Fixed foot of a ball launcher whose 10 kg body turns on it, outdoors. Leaned, two legs carry it all. 3,000 a year. Millimetres from the floor and the turning axis; front is -y.

- Turntable ring, 200 across: seat at z24.5, four M4 threads on radius 94 at 0/90/180/270°.
- Four sliding legs, 37 wide, z8 to z20. Feet at (±127,±164), pointing 40° off the x axis; tails 101 behind the feet, travel 40 inward. Each hangs on a 2.9 screw, 78 behind its foot, seat z16.3. The seat's post reaches down through a slot 6.4 wide in the leg's top, which is 3 thick; a wave washer fills the 0.7 from there to the seat.
- Gear sector on z24.5: 2.9 screws at radius 105, 18° and 88°; 3 mm dowel at radius 103.3, 53°. Pinion axis at radius 117, 53°.
- The body's 12 mm peg on radius 55 must stop at ±28°.
- Magnet 6 x 3 at (0,55), top z31.
- Centre post 11 across with a 15 mm washer, top z14.2, turns freely.
- The body's skirt begins at z31. Its toe cover, at the front, has side seams at x ±58, which grooves in the base carry on.

The ring's load has to travel out to four feet, about 25 N each, or to two with 50 N each, through a structure only about 20 mm high. I mould a tray in PP-GF30, which is stiff for its weight and takes up little water. The floor is 2.2 mm. Five ribs run fore and aft, one across, and one follows the ring's screw circle. They stand 16.8 mm over the floor and step down to z24.5, where the step also centres the ring.

The legs run in four tunnels with at least 0.2 mm a side and 0.1 mm above, and the tunnel walls rise as ribs too. Posts at ±40.5° meet the 12 mm peg after 28°. The centre hole is 11.6 mm, with a recess for the washer that leaves 0.8 mm of play. Three crush ribs grip the magnet. The tray's rim ends at z28, 3 mm under the skirt.

The model, in FreeCAD:

```python
"""Base."""

import math
import FreeCAD as App
import Part
from FreeCAD import Vector

WALL = 2.5
DRAFT = 1.0  # degrees
RIB_DRAFT = 0.6
CORNER_R, ROOT_R = 1.2, 0.8  # inside corners between walls, and at the roots of ribs and bosses
RIB = 1.6  # root of a rib
PRESS = 0.08
PILOT = {2.2: 1.7, 2.9: 2.3, 3.5: 2.8, 4.2: 3.3, 4.8: 3.8}  # holes for thread-forming screws
CLEAR = {2.2: 2.6, 2.9: 3.3, 3: 3.4, 3.5: 3.9, 4: 4.5, 4.2: 4.6}
BOSS = {2.2: 5, 2.9: 6.4, 3.5: 7.4, 4.2: 8.6}
SIDES = (1, -1)  # right (+x), left
FULL = 3.5  # how square the body's plan is
TOE = [(0, 20), (58, 20), (58, 62, 12), (0, 62.7)]
BASE_Z, BASE_TOP, BASE_T, BASE_SPRUE = 9, 28, 2.2, (18, 0)
BASE_PLAN = ((117, 175, 176), (128, 186, 187))  # bottom, top
SKID = (113.6, 116, -50, 26, 2)  # the step under each side: from x to x, from y to y, depth
FOOT_AT = (127, 164)
ARM_ANGLE = 50  # from the fore and aft line
ARM_W = 37
ARM_Z = 8
ARM_H = 12
ARM_TAIL = 101
ARM_PIN, ARM_TRAVEL, ARM_WEB = 78, 40, 3
RACE = (200, 175, 150, 8)  # turntable ring: outside, between the rings, inside, height
RACE_Z, RACE_OUTER_R, RACE_PLAY = 24.5, 94, 0.2
BASE_RIBS, BASE_RIB_T = (-80, -45, 0, 45, 80), 1.9  # they run fore and aft
POST_D, POST_Z, POST_PLAY = 11, 14.2, 0.8
MODULE = 1
PAN_TEETH = 216
PAN_PINION = 18
PAN_RANGE = 25
PAN_ANGLE = 53
PAN_R, PAN_ARC = MODULE * (PAN_TEETH + PAN_PINION) / 2, PAN_RANGE + 6
PAN_EAR, PAN_PEG = (105, PAN_ARC + 4), (103.3, 3)  # the sector's screws: radius and angle; its dowel: radius and diameter
STOP_R, STOP_D, HOME_AT = 55, 12, (0, 55)
MAGNET = (6, 3)


def tan(degrees):
    return math.tan(math.radians(degrees))


def polar(r, degrees, about=(0, 0)):
    return about[0] + r * math.cos(math.radians(degrees)), about[1] + r * math.sin(math.radians(degrees))


def rect(x, y, w, h, r=0):
    return [(x + a * w / 2, y + b * h / 2, r) for a, b in ((-1, -1), (1, -1), (1, 1), (-1, 1))]


def span(x0, x1, y0, y1, r=0):
    return rect((x0 + x1) / 2, (y0 + y1) / 2, abs(x1 - x0), abs(y1 - y0), r)


def strip(a, b, width):
    a, b = Vector(*a), Vector(*b)
    across = (b - a).normalize().cross(Vector(0, 0, width / 2))
    return [(p.x, p.y) for p in (a + across, b + across, b - across, a - across)]


def edges_of(corners, inset=0.0, z=0.0):
    """Lines and arcs through corners (x, y, radius), anticlockwise, moved inward by inset."""
    if sum(a[0] * b[1] - a[1] * b[0] for a, b in zip(corners, corners[1:] + corners[:1])) < 0:
        corners = corners[::-1]
    points, turns, left = [Vector(c[0], c[1], z) for c in corners], [], lambda v: Vector(-v.y, v.x, 0)
    for k, c in enumerate(corners):
        come = (points[k] - points[k - 1]).normalize()
        go = (points[(k + 1) % len(points)] - points[k]).normalize()
        apex = points[k] + (left(come) + left(go)) * (inset / (1 + come.dot(go)))
        bend = math.atan2(come.cross(go).z, come.dot(go))
        r = max(c[2] - math.copysign(1, bend) * inset, 0.3) if len(c) > 2 and c[2] else 0
        reach = r * math.tan(abs(bend) / 2)
        middle = apex + (go - come).normalize() * (r / math.cos(bend / 2) - r) if r else None
        turns.append((apex - come * reach, middle, apex + go * reach))
    edges = []
    for (start, middle, end), following in zip(turns, turns[1:] + turns[:1]):
        if middle is not None:
            edges.append(Part.Arc(start, middle, end).toShape())
        edges.append(Part.makeLine(end, following[0]))
    return edges


def outline(corners, inset=0.0, z=0.0):
    return Part.Wire(edges_of(corners, inset, z))


def prism(corners, z0, z1, draft=0.0, inset=0.0):
    """The outline from z0 to z1; it narrows on the way by its draft."""
    if draft:
        end = inset + abs(z1 - z0) * tan(draft)
        return Part.makeLoft([outline(corners, inset, z0), outline(corners, end, z1)], True, True)
    return Part.Face(outline(corners, inset, z0)).extrude(Vector(0, 0, z1 - z0))


def peg(at, z0, z1, d, draft=0.0):
    """A round boss or hole, d across at z0."""
    foot, way, tall = Vector(at[0], at[1], z0), Vector(0, 0, math.copysign(1, z1 - z0)), abs(z1 - z0)
    if draft:
        return Part.makeCone(d / 2, d / 2 - tall * tan(draft), tall, foot, way)
    return Part.makeCylinder(d / 2, tall, foot, way)


def rib(a, b, z0, z1, root=RIB):
    return prism(strip(a, b, root), z0, z1, RIB_DRAFT)


def boss(at, root, tip, screw):
    """A screw boss, of its nominal size at the tip."""
    return peg(at, tip, root, BOSS[screw], -RIB_DRAFT)


def pilot(at, mouth, end, screw):
    """A deep screw hole, cored by a tapered pin from its mouth; of its nominal size half way."""
    return peg(at, mouth, end, PILOT[screw] + abs(end - mouth) * tan(RIB_DRAFT), RIB_DRAFT)


def block(x0, x1, y0, y1, z0, z1):
    return Part.makeBox(x1 - x0, y1 - y0, z1 - z0, Vector(x0, y0, z0))


def turned(profile):
    """A solid of revolution about z from (radius, z) corners."""
    points = [Vector(r, 0, z) for r, z in profile]
    face = Part.Face(Part.makePolygon(points + points[:1]))
    return Part.makeSolid(face.revolve(Vector(0, 0, 0), Vector(0, 0, 1), 360))


def lying(shapes, level):
    """Those of the edges or faces that lie flat at a level."""
    return [s for s in shapes if all(abs(p.z - level) < 0.01 for edge in s.Edges for p in (edge.Vertexes[0].Point, edge.CenterOfMass))]


def sharp(part, edge):
    """Whether the two faces at an edge meet at a clear angle."""
    middle = edge.valueAt(sum(edge.ParameterRange) / 2)
    faces = part.ancestorsOfType(edge, Part.Face)
    one, other = (face.normalAt(*face.Surface.parameter(middle)) for face in (faces[0], faces[-1]))
    return math.cos(one.getAngle(other)) < 0.7


def roots(part, *levels):
    """The inside corners round the floors at those levels, and those that rise from them. A floor too small for a radius is left out."""
    floors = [face for level in levels for face in lying(part.Faces, level) if face.Area > 0.8 * ROOT_R * face.OuterWire.Length]
    feet = {tuple(vertex.Point) for face in floors for vertex in face.Vertexes}
    return [edge for edge in part.Edges if any(tuple(v.Point) in feet for v in edge.Vertexes) and sharp(part, edge)]


def planed(solid):
    """A lofted solid with its flat sides as true planes, so that the radii against them are true cylinders."""
    faces = []
    for face in solid.Faces:
        if all(e.Length - e.Vertexes[0].Point.distanceToPoint(e.Vertexes[-1].Point) < 1e-6 for e in face.Edges):
            points = [vertex.Point for vertex in face.OuterWire.OrderedVertexes]
            face = Part.Face(Part.makePolygon(points + points[:1]))
        faces.append(face)
    return Part.makeSolid(Part.Shell(faces))


def eased(solid, level, radius):
    """A solid with the rim of one end rounded."""
    solid = planed(solid)
    return solid.makeFillet(radius, lying(solid.Edges, level))


def spline(points, first, last):
    """A cubic spline through points at parameters 0, 1, 2..., with its tangents at both ends."""
    n = len(points) - 1
    bends = [(points[1] - points[0] - first) * 6]
    bends += [(a - b * 2 + c) * 6 for a, b, c in zip(points, points[1:], points[2:])]
    bends += [(last - points[-1] + points[-2]) * 6]
    pivots = [2.0]
    for k in range(1, n + 1):
        bends[k] = bends[k] - bends[k - 1] * (1 / pivots[k - 1])
        pivots.append((4 if k < n else 2) - 1 / pivots[k - 1])
    bends[n] = bends[n] * (1 / pivots[n])
    for k in reversed(range(n)):
        bends[k] = (bends[k] - bends[k + 1]) * (1 / pivots[k])
    poles = [points[0], points[0] + first * (1 / 3)]
    poles += [p - bend * (1 / 6) for p, bend in zip(points[1:-1], bends[1:-1])]
    poles += [points[-1] - last * (1 / 3), points[-1]]
    curve = Part.BSplineCurve()
    curve.buildFromPolesMultsKnots(poles, [4] + [1] * (n - 1) + [4], [float(k) for k in range(n + 1)], False, 3)
    return curve.toShape()


def flank(half, front, rear, z):
    """The right half of a plan outline, front to rear, leaning in from the middle line by the draft."""
    fine = []
    for k in range(601):
        across, along = math.sin(k * math.pi / 600), -math.cos(k * math.pi / 600)
        x = half * abs(across) ** (2 / FULL) if 0 < k < 600 else 0.0
        fine.append(Vector(x, math.copysign(((front if along < 0 else rear) - x * tan(DRAFT)) * abs(along) ** (2 / FULL), along), z))
    run = [0.0]
    for a, b in zip(fine, fine[1:]):
        run.append(run[-1] + (b - a).Length)
    points = [fine[0]]
    for k in range(1, 18):
        s = run[-1] * k / 18
        i = max(j for j, r in enumerate(run) if r <= s)
        points.append(fine[i] + (fine[i + 1] - fine[i]) * ((s - run[i]) / (run[i + 1] - run[i])))
    points.append(fine[-1])
    first, last = (Vector(way, tan(DRAFT), 0).normalize() * (run[-1] / 18) for way in (1, -1))
    return spline(points, first, last)


def plan(half, front, rear, z):
    """A whole plan outline."""
    right = flank(half, front, rear, z)
    return Part.Wire([right, right.mirror(Vector(0, 0, 0), Vector(1, 0, 0))])


ARMS = [
    App.Placement(Vector(x * FOOT_AT[0], y * FOOT_AT[1], 0), App.Rotation(Vector(0, 0, 1), math.degrees(math.atan2(y, x * tan(ARM_ANGLE))))).toMatrix()
    for x, y in ((1, -1), (1, 1), (-1, 1), (-1, -1))
]
RACE_OUTER = [polar(RACE_OUTER_R, 90 * k) for k in range(4)]
STOP_ANGLE = PAN_RANGE + 3 + math.degrees(STOP_D / STOP_R)
PAN_SCREWS = [polar(PAN_EAR[0], PAN_ANGLE + way * PAN_EAR[1]) for way in SIDES]
ARM_TOP = ARM_Z + ARM_H
HOME_Z = 31
ARM_PIN_Z = ARM_TOP - ARM_WEB - 0.7  # the wave washer presses in this gap


def ring_rib(r, z0, z1, root):
    lean = abs(z1 - z0) * tan(RIB_DRAFT)
    return turned([(r - root / 2, z0), (r + root / 2, z0), (r + root / 2 - lean, z1), (r - root / 2 + lean, z1)])


def wedge(middle, half):
    return [(0, 0), polar(300, middle - half), polar(300, middle + half)]


TUNNEL, TUNNEL_WALL, TUNNEL_TOP = span(-ARM_TAIL - ARM_TRAVEL - 2, 30, -ARM_W / 2 - 0.2, ARM_W / 2 + 0.2, 4), 2.3, ARM_TOP + 0.1


def dish(low, high, inset):
    row = lambda z: [a + (b - a) * (z - BASE_Z) / (BASE_TOP - BASE_Z) - inset for a, b in zip(*BASE_PLAN)]
    return Part.makeLoft([plan(*row(z), z) for z in (low, high)], True, True)


def base_ribs():
    """Deep ribs carry the ring's load out to the four tunnels, whose walls rise as ribs too."""
    top, roof = BASE_TOP + 2, TUNNEL_TOP + WALL
    ribs = [rib(a, b, BASE_Z, top, BASE_RIB_T) for a, b in [((-130, 0), (130, 0)), *(((x, -190), (x, 190)) for x in BASE_RIBS)]]
    tunnel = prism(TUNNEL, BASE_Z, top, DRAFT, -TUNNEL_WALL - 0.2).cut(prism(TUNNEL, roof, top + 1, -DRAFT, RIB - TUNNEL_WALL)).Solids[0]
    return [*ribs, *(tunnel.transformed(arm) for arm in ARMS), ring_rib(RACE_OUTER_R, BASE_Z, top, 2.1)]


def rib_steps():
    """The steps in the ribs that centre the ring, and those that clear the gears."""
    r, top = (RACE[0] + RACE_PLAY) / 2, BASE_TOP + 0.5
    seat = turned([(0, RACE_Z), (r, RACE_Z), (r + 0.03, top - 2), (r + 2, top), (0, top)])
    gears = turned([(0, RACE_Z), (PAN_R - 10.5, RACE_Z), (PAN_R - 10.4, RACE_Z - 1), (PAN_R + 11.2, RACE_Z - 1), (PAN_R + 11.3, top), (0, top)])
    gears = gears.common(prism(wedge(PAN_ANGLE, PAN_EAR[1] + 5), top + 1, 20, DRAFT))
    return [seat, *gears.cut(block(PAN_R - 5, 200, -200, 200, 0, 40)).Solids]


def magnet_seat():
    """Three crush ribs grip the home magnet."""
    floor, ribs = HOME_Z - MAGNET[1], [prism(strip(HOME_AT, polar(MAGNET[0], 120 * k, HOME_AT), 1.2), 0, 50) for k in range(3)]
    grooves = peg(HOME_AT, floor, 40, MAGNET[0] + 0.6).cut(ribs)
    return peg(HOME_AT, floor, 40, MAGNET[0] - PRESS).fuse(grooves.Solids).removeSplitter()


floor, tunnel = BASE_Z + BASE_T, eased(prism(TUNNEL, TUNNEL_TOP, 0, -DRAFT), TUNNEL_TOP, CORNER_R)
stops, dowel = [polar(STOP_R, way * STOP_ANGLE) for way in SIDES], polar(PAN_PEG[0], PAN_ANGLE)

base = dish(BASE_Z, BASE_TOP, 0)
base = base.fuse([prism(span(side * SKID[0], side * SKID[1], *SKID[2:4], 1), BASE_Z, BASE_Z - SKID[4], 5) for side in SIDES])
base = base.fuse(peg(BASE_SPRUE, BASE_Z - SKID[4], BASE_Z, 6, -5))  # seat of the sprue
base = base.cut(dish(floor, BASE_TOP + 1, 2.6).cut(base_ribs()).Solids)
base = base.makeFillet(ROOT_R, roots(base, floor, TUNNEL_TOP + WALL))
base = base.cut(rib_steps())
base = base.fuse(
    [peg(at, RACE_Z, floor - 1, 12.4, -DRAFT) for at in RACE_OUTER]
    + [boss(at, floor - 1, RACE_Z, 2.9) for at in PAN_SCREWS]
    + [peg(dowel, RACE_Z, floor - 1, 6, -DRAFT)]
)
base = base.fuse(
    [peg(at, HOME_Z, floor - 1, STOP_D, -DRAFT) for at in stops]
    + [peg(HOME_AT, HOME_Z, floor - 1, 9.6, -DRAFT), peg((0, 0), POST_Z + POST_PLAY + WALL, floor - 1, 21, -DRAFT)]
)
base = base.cut([tunnel.transformed(arm) for arm in ARMS] + [peg((0, 0), POST_Z + POST_PLAY + WALL, 40, 17, -DRAFT)])
base = base.fuse([
    part.transformed(arm)
    for arm in ARMS
    for part in (peg((-ARM_PIN, 0), ARM_TOP + 1, ARM_PIN_Z, 6.1, DRAFT), boss((-ARM_PIN, 0), ARM_TOP + 1, 26.5, 2.9))
])
base = base.cut(
    [peg((-ARM_PIN, 0), 0, 30, PILOT[2.9]).transformed(arm) for arm in ARMS]
    + [pilot(at, RACE_Z, floor, 2.9) for at in PAN_SCREWS]
    + [peg(dowel, ARM_TOP + 1.5, 30, PAN_PEG[1] + 0.2)]
)
base = base.cut([peg(at, RACE_Z - 3, 0, 8.4, -DRAFT) for at in RACE_OUTER] + [peg(at, 0, 30, CLEAR[4]) for at in RACE_OUTER])
base = base.cut([peg((0, 0), POST_Z + POST_PLAY, 0, 16, -DRAFT), peg((0, 0), 0, 30, POST_D + 0.6)])
base = base.cut([peg(at, floor, 40, STOP_D - 5.2, -DRAFT) for at in stops] + [peg(HOME_AT, floor, HOME_Z, 4.2, -DRAFT), magnet_seat()])
seam = dish(BASE_Z - 1, BASE_TOP + 1, 0.6)
base = base.cut([block(x - 0.5, x + 0.5, -200, -150, 0, 40).cut(seam) for x in (-TOE[1][0], TOE[1][0])])  # lines that carry on the toe cover's

result = base.removeSplitter()
Part.show(result)
```
